The top housing of a small radio-control servo covers the gears, guides their axes and hangs the servo in a model's frame. Datum: centre of its lower face, x toward the lead, z up; mm.

- Body below: 35.8 x 15, with 0.8 high lips fitting a 33.8 x 13.2 room whose corners are cut at |x| + |y| = 19.6. M1.6 screws at (±16.3, ±5.9) reach 2.9 in.
- Frame holes: 4.2, at (±21.3, ±3.7).
- x = 7.95: wheel 13.6 across, to z 6.3; bearing 6 x 10 x 2.5 from z 9.5, 205 N; 6 mm shaft leaves upward. The horn turns above z 13.
- x = -0.85: wheel 12.6 across, to z 8.7; bush 3.5 across, z 8.8 to 10.2, 265 N.
- x = -8.8: wheel 12.6 across, to z 1.5; hub 7.4, to z 6.3; pinion 4.45, to z 8.7; bush 3 across, same heights.
- Stop the shaft's lug (3 wide, radius 5.85, z 6.3 to 9.2) at 95 deg either side of +x, at 2.06 N m.
- 1,500 a year.

Three axes must line up with the body below, so every seat is cut from below in one set-up. At 1,500 a year I mill the cover from 6061-T6, since a casting would need a die and the same milling.

The main room is 6.6 mm high, with 0.9 mm side walls. Beside the large wheel it is eased to 0.15 mm clearance, which leaves 0.55 mm of wall. A second room rises to 9 mm for the upper wheel and pinion. The bearing is pressed into a 9.99 mm seat, and an 11.6 mm boss gives that seat 0.8 mm of wall, or 0.6 mm at its chamfered top. The boss ends at 12.6 mm, below the horn.

The lug's track ends in two flat shoulders, so the lug lands on a face and not an edge: 390 N on 2 mm² is 195 MPa, under the alloy's 276 MPa yield. The tabs are 2.4 mm thick, flush with the lower face, and their holes open to the ends. Screw threads are 3.5 mm deep.

CAD program (FreeCAD, mm):

```python
"""Gear cover."""

import math
import FreeCAD as App
import Part
from FreeCAD import Vector

case_l, case_w, corner_r = 35.8, 15, 1.4
cover_h = 10.7
screw_x, screw_y = 16.3, 5.9
screw_d = 1.6
screw_tap_d = 1.25
screw_places = [(i * screw_x, j * screw_y) for i in (-1, 1) for j in (-1, 1)]
wide_room = dict(end=16.9, half=6.6, corner=19.6, r=2.1)
motor_gear = dict(module=0.3, teeth=9)
first_gear = dict(module=0.3, teeth=42)
fine_pinion = dict(module=0.3, teeth=12)
fine_wheel = dict(module=0.3, teeth=41, tip_d=12.6)
last_pinion = dict(module=0.4, teeth=11)
output_gear = dict(module=0.4, teeth=33, tip_d=13.6)


def centre_distance(a, b):
    return a["module"] * (a["teeth"] + b["teeth"]) / 2


motor_x = -8.5
middle_x = motor_x + centre_distance(motor_gear, first_gear)
far_x = middle_x - centre_distance(fine_pinion, fine_wheel)
output_x = middle_x + centre_distance(last_pinion, output_gear)
third_wheel_z = (6.6, 8.7)
gear_gap, end_float = 0.15, 0.1
middle_pin, far_pin = dict(bush_d=3.5), dict(bush_d=3)
bush_z = third_wheel_z[1] + end_float
bush_h = 1.4
stop_angle = 95
lug_w = 3
stop_track_r, stop_track_top, stop_corner_r = 6.7, 9.4, 1
upper_bearing = dict(d=10, w=2.5, outer_d=8.8)
upper_bearing_z = 9.5
ring_relief = 0.15
ring_press = 0.01
upper_seat_d = upper_bearing["d"] - ring_press
tab_l, tab_h, tab_r, tab_tip_r = 48.4, 2.4, 1.2, 0.4
tab_hole_d, tab_hole_x, tab_hole_y, tab_slot_w = 4.2, 21.3, 3.7, 2.4
shoulder_r, cover_chamfer = 3, 1.3
boss_d, boss_h, boss_chamfer, shaft_hole_d = 11.6, 1.9, 0.8, 6.2
gear_room_h, upper_room_h = 6.6, 9
upper_room_w, bearing_mouth_d, bearing_mouth_h = 5, 10.2, stop_track_top
cover_thread_l, cover_drill_l = 3.5, 4.6
pin_seats = [(middle_pin, middle_x), (far_pin, far_x)]


def polar(r, angle):
    return r * math.cos(angle), r * math.sin(angle)


def upright_edges(shape):
    return [e for e in shape.Edges if e.BoundBox.ZLength > 0.1]


def top_edges(shape, z):
    return [e for e in shape.Edges if e.CenterOfMass.z > z - 1e-4]


def prism(points, height):
    corners = [Vector(x, y, 0) for x, y in points]
    return Part.Face(Part.makePolygon(corners + corners[:1])).extrude(Vector(0, 0, height))


def room_corners(room):
    """A room whose corners are slanted past the screws."""
    end, half, corner = room["end"], room["half"], room["corner"]
    right = [(corner - half, -half), (end, end - corner), (end, corner - end), (corner - half, half)]
    return right + [(-x, -y) for x, y in right]


def make_tabs():
    """Both tabs, each with two holes that open to its end between rounded tips."""
    plate = Part.makeBox(tab_l, case_w, tab_h, Vector(-tab_l / 2, -case_w / 2, 0))
    plate = plate.makeFillet(tab_r, upright_edges(plate))
    slot_l = tab_l - 2 * tab_hole_x
    for i in (-1, 1):
        for j in (-1, 1):
            x, y = i * tab_hole_x, j * tab_hole_y
            plate = plate.cut(Part.makeCylinder(tab_hole_d / 2, tab_h, Vector(x, y, 0)))
            corner = Vector(i * tab_l / 2 - slot_l / 2, y - tab_slot_w / 2, 0)
            plate = plate.cut(Part.makeBox(slot_l, tab_slot_w, tab_h, corner))
    tips = [
        e for e in upright_edges(plate)
        if abs(e.CenterOfMass.x) > tab_l / 2 - 1e-4 and abs(e.CenterOfMass.y) < tab_hole_y + tab_hole_d / 2
    ]
    return plate.makeFillet(tab_tip_r, tips)


def gear_room():
    """The gear cover's main room, eased beside the output gear."""
    room = prism(room_corners(wide_room), gear_room_h)
    room = room.makeFillet(wide_room["r"], upright_edges(room))
    return room.fuse(Part.makeCylinder(output_gear["tip_d"] / 2 + gear_gap, gear_room_h, Vector(output_x, 0, 0)))


def upper_room():
    """Room for the third wheel and the pinion that drives it."""
    r = upper_room_w / 2
    a, b = Vector(middle_x, r, 0), Vector(far_x, r, 0)
    c, d = Vector(far_x, -r, 0), Vector(middle_x, -r, 0)
    outline = Part.Wire([
        Part.LineSegment(a, b).toShape(),
        Part.Arc(b, Vector(far_x - r, 0, 0), c).toShape(),
        Part.LineSegment(c, d).toShape(),
        Part.LineSegment(d, a).toShape(),
    ])
    slot = Part.Face(outline).extrude(Vector(0, 0, upper_room_h))
    wheel = Part.makeCylinder(fine_wheel["tip_d"] / 2 + gear_gap, upper_room_h, Vector(middle_x, 0, 0))
    return wheel.fuse(slot)


def stop_track():
    """The room that the lug sweeps; at each end its flank lies flat against a straight side."""
    apex = output_x - lug_w / 2 / math.sin(math.radians(stop_angle))
    dx, dy = polar(case_w, math.radians(stop_angle))
    track = Part.makeCylinder(stop_track_r, stop_track_top, Vector(output_x, 0, 0))
    track = track.cut(prism([(apex, 0), (apex + dx, dy), (apex - case_w, 0), (apex + dx, -dy)], stop_track_top))
    return track.makeFillet(stop_corner_r, [e for e in upright_edges(track) if abs(e.CenterOfMass.y) > 1])


def drilled(d, depth):
    """A blind hole with its drill's point, along +z from the origin."""
    point = Part.makeCone(d / 2, 0, d / 2 / math.tan(math.radians(70)), Vector(0, 0, depth))
    return Part.makeCylinder(d / 2, depth).fuse(point)


cable_end = Part.makeBox(2 * case_l, case_w, cover_h - tab_h, Vector(-1.5 * case_l, -case_w / 2, tab_h))
cable_end = cable_end.makeFillet(corner_r, upright_edges(cable_end))
cable_end = cable_end.makeChamfer(cover_chamfer, top_edges(cable_end, cover_h))

# Hood, with a chamfer that runs over the shoulder and down the motor end
hood = Part.makeBox(case_l, case_w, cover_h - tab_h, Vector(-case_l / 2, -case_w / 2, tab_h))
hood = hood.makeFillet(shoulder_r, [e for e in top_edges(hood, cover_h) if e.CenterOfMass.x < -case_l / 2 + 1e-4])
hood = hood.makeChamfer(cover_chamfer, [
    e for e in hood.Edges
    if abs(e.CenterOfMass.y) > 1 and e.CenterOfMass.z > tab_h + 1 and e.CenterOfMass.x < case_l / 2 - 1
])
cover = hood.common(cable_end).fuse(make_tabs()).removeSplitter()

# Output boss
boss = Part.makeCylinder(boss_d / 2, boss_h, Vector(output_x, 0, cover_h))
boss = boss.makeChamfer(boss_chamfer, top_edges(boss, cover_h + boss_h))
cover = cover.fuse(boss).removeSplitter()

# Rooms for the gears
cover = cover.cut(gear_room())
cover = cover.cut(upper_room())

# Bearing seat, with a relief over the inner ring
seat_top = upper_bearing_z + upper_bearing["w"]
for d, top in (
    (bearing_mouth_d, bearing_mouth_h),
    (upper_seat_d, seat_top),
    (upper_bearing["outer_d"], seat_top + ring_relief),
    (shaft_hole_d, cover_h + boss_h),
):
    cover = cover.cut(Part.makeCylinder(d / 2, top, Vector(output_x, 0, 0)))
cover = cover.cut(Part.makeCone(
    bearing_mouth_d / 2, upper_seat_d / 2, (bearing_mouth_d - upper_seat_d) / 2, Vector(output_x, 0, bearing_mouth_h)
))

# Track of the lug, whose ends are the stop shoulders
cover = cover.cut(stop_track())

# Seats of the pin bushes, and the case screws' threads
for pin, x in pin_seats:
    cover = cover.cut(Part.makeCylinder(pin["bush_d"] / 2, bush_z + bush_h, Vector(x, 0, 0)))
tap_hole = drilled(screw_tap_d, cover_drill_l)
for x, y in screw_places:
    cover = cover.cut(tap_hole.translated(Vector(x, y, 0)))
    cover = cover.cut(Part.makeCylinder(screw_d / 2, cover_thread_l, Vector(x, y, 0)))

result = cover.removeSplitter()
Part.show(result)
```
